Tread for the big wheels, please. They carry an inspection crawler through pipes from 250 mm bore up, over wet concrete, grease and silt, and it steers by skidding.

The rim's bed is 114 mm across and lies from 1 to 20 mm outside the rim's mounting face, which is the datum. A well, 108 mm across, runs from 6 to 15 mm, with 45° flanks. The rolling diameter has to be 150 mm, since the camera's ground clearance depends on it. A smaller wheel on the same hub ends 4 mm inside the datum and must stay clear.

A front wheel carries about 50 N at rest and perhaps 700 N in a drop. Oil and sewage are normal. 400 a year.

Oil and grease rule out natural rubber, so I choose NBR, moulded straight onto the rim and bonded. Rubber fills the rim's well, which keys it against side load when the crawler skids round. At 400 a year one mould pays.

The tyre covers the whole bed, 19 mm, and is 13 mm thick at its edges and 21 mm at the crown, over the well, so it also softens a drop.

In a 250 mm pipe the wheel stands well up the wall, which slopes there at about 45°. The shoulders are therefore slanted, 6 mm across and 5 mm deep, so that they lie nearly flat on it. A crown 7 mm wide remains for flat floors.

Forty cross grooves, 5.4 mm wide and 8 mm deep, leave lugs about 6.4 mm long at the crown to bite through silt. At least 10 mm of rubber stays beneath them. The grooves run straight across, so silt can leave at both sides.

The model, in CadQuery:

```python
"""Large tyre."""

import cadquery as cq

TYRE_D = 150
RIM_D = 114
RIM_BED_D = 108
RIM_WIDE = 20
RIM_WEB = 3
RIM_LIP = 2
LUGS = 40
TYRE_WIDE = 19


def rim_bed():
    r, bed = RIM_D / 2, RIM_BED_D / 2
    return [(r, RIM_WIDE - TYRE_WIDE), (r, RIM_WEB), (bed, RIM_WEB + 3), (bed, RIM_WIDE - RIM_LIP - 3), (r, RIM_WIDE - RIM_LIP), (r, RIM_WIDE)]


bed = rim_bed()
d = TYRE_D
shoulder = (6, 5)
lugs = LUGS
groove = (5.4, 8)

z0, z1, r = bed[0][1], bed[-1][1], d / 2
rubber = (
    cq.Workplane("XZ")
    .polyline([*bed[::-1], (r - shoulder[1], z0), (r, z0 + shoulder[0]), (r, z1 - shoulder[0]), (r - shoulder[1], z1)])
    .close()
    .revolve(360, (0, 0, 0), (0, 1, 0))
)

cutter = (
    cq.Workplane("XY")
    .box(2 * groove[1], groove[0], z1, centered=(True, True, False))
    .edges("|Z")
    .fillet(1.8)
    .val()
)
grooves = (
    cq.Workplane("XY")
    .polarArray(r, 180 / lugs, 360, lugs)
    .eachpoint(lambda loc: cutter.moved(loc))
)

result = rubber.cut(grooves)
```
